A robot's battery box, 340 × 220 mm, is open underneath and needs a removable floor that also holds the feet on which the pack slides and stands. From the box's front face and centre plane, the box has M3 threads at x 5, 200 and 335, y ±105; each of four plastic feet is held from below by two M3 screws, at x 139 and 329, y ±81 and ±95. The feet are 5 mm high, end 7 mm behind their screws and hook under the heads of studs, 20 mm across and 4.8 mm high, at x 122 and 312, y ±88. So nothing else may reach down as far as the feet, and nothing at all may stand out in the studs' way. Two packs of 4.5 kg are stacked, the upper hooked to the lower, so the lower one's feet bear 9 kg in all, and a 5 g jolt may lift all of it against them. The yearly need is 100, for outdoor use.

The floor is a flat sheet, laser-cut from 2.5 mm 5052-H32, with its edges broken, drilled in a jig and painted.

Six screws hold it to the box. They are countersunk, as the pack slides over studs and nothing may catch. An M3 countersink is 1.7 mm deep here, so 0.8 mm of full-size hole remains below it. The seam and all fourteen screws are bedded in non-setting sealant, as the pack is used outdoors and the threads for the feet go right through.

The feet screw into threads in the sheet itself, five turns of M3. A 5 g jolt on 9 kg is 441 N, or 110 N on each foot. The stud pulls 24 mm ahead of the foot's rear edge and the two screws hold 7 mm ahead of it, so each screw bears up to 110 × 24 / 7 / 2 = 189 N. Half of the thread's cylinder, π × 3 × 2.5 / 2 = 11.8 mm², bears 1.6 kN at the sheet's shear strength of 138 MPa, so nuts or inserts aren't needed and the space above stays free for the cells. The feet lie near the box's side walls, which keeps the sheet's bending small while the pack stands on them.

In a lift the walls don't help, as the sheet hangs on its own six screws. If only its outer 60 mm bore the load, resting on the screws at x 5 and 200, a front foot would bend it with 44 N × 134 mm = 5.9 N m. That is 105 MPa beside the foot's two threads, against a yield of at least 160 MPa, and a sag of 2.7 mm. The whole sheet sags less, but its seam may part for a moment, so the sealant must be looked over after such a jolt.

The lid is as wide as the box and 1 mm longer at each end. Its corners have a 1 mm radius.

The part in CadQuery (millimetres):

```python
"""Battery lid."""

import cadquery as cq

LID = 2.5
CLEARANCE = {2.5: 2.9, 3: 3.4, 4: 4.5, 5: 5.5, 6: 6.6, 8: 9, 10: 11}
SUNK_HEAD = 2.24  # ISO 10642, in thread diameters
BATTERY = (340, 220, 79)
STUDS_X = (122, 312)
STUDS_Y = 88
CLAW_SCREWS = ((17, 7), (17, -7))

STUD_POINTS = [(x, side * STUDS_Y) for x in STUDS_X for side in (1, -1)]


def battery_lid_points():
    length, width, _ = BATTERY
    return [(x, side * (width / 2 - 5)) for x in (5, length / 2 + 30, length - 5) for side in (1, -1)]


# Screws and their holes face out of the work.
underside = cq.Workplane(cq.Plane(origin=(0, 0, 0), xDir=(1, 0, 0), normal=(0, 0, -1)))

lid = (
    cq.Workplane("XY", origin=(BATTERY[0] / 2, 0, 0))
    .box(BATTERY[0] + 2, BATTERY[1], LID, centered=(True, True, False))
    .edges("|Z")
    .fillet(1)
    .copyWorkplane(underside)
    .pushPoints(battery_lid_points())
    .cskHole(CLEARANCE[3], SUNK_HEAD * 3, 90)
    .copyWorkplane(underside)
    .pushPoints([(x + dx, y + dy) for x, y in STUD_POINTS for dx, dy in CLAW_SCREWS])
    .hole(3)
)

result = lid
```
